Each suspension arm of an indoor cargo carrier turns on a fixed 16 mm pin. This part is the arm's hub, and it holds the bearings.

Requirements:
- Take a bought flanged plain bush in each end: 18 mm outside diameter, 17 mm long over all, with a flange 1 mm thick and 24 mm across.
- Turn between two steel cheeks 90 mm apart inside, with about 0.5 mm of end play on each side.
- Carry up to 1690 N across the pin while swinging a few degrees.
- Two hubs per carrier pass across a 40 mm square steel tube with 3 mm walls. The other two lie along the underside of a 12 mm steel plate. Both joints are permanent and must keep the bushes in line.
- No greasing in service.
- Yearly need: 800.

Length follows from the gap: 90 - 2 x 1 for the flanges - 2 x 0.5 for play = 87 mm. One length serves both kinds of arm.

I turn it from 25 mm bright bar in S235, which welds to tube and plate. The bar's own surface is the outside, so only the ends and the bore are cut. With an 18 mm bore the wall is 3.5 mm, enough to weld against, and the outside still leaves 7.5 mm of the tube's wall above and below.

Welding pulls the bore out of round. It is therefore drilled under size and reamed to 18 mm once the sleeve is in its arm. The bore runs straight through at one diameter, so a single pass of the reamer lines up both bushes. Chamfers of 0.5 mm lead the bushes in.

Bush pressure is about 1690 / (2 x 16 x 17) = 3 MPa, which is low for a PTFE-lined bush.

CAD program (CadQuery, mm):

```python
"""Pivot sleeve. Welded through the beam or under the lever, and then reamed for the bushes."""

import cadquery as cq

PIVOT_L = 100
BUSH_D = 18
BUSH_FLANGE = (24, 1)
CLEVIS = (PIVOT_L, 120)
CLEVIS_T = 5
SLEEVE_D = 25
END_PLAY = 0.5
SLEEVE_L = CLEVIS[0] - 2 * (CLEVIS_T + BUSH_FLANGE[1] + END_PLAY)
LEAD_IN = 0.5

result = (
    cq.Workplane("XY")
    .circle(SLEEVE_D / 2)
    .circle(BUSH_D / 2)
    .extrude(SLEEVE_L / 2, both=True)
    .faces("<Z or >Z")
    .edges()
    .chamfer(LEAD_IN)
)
```
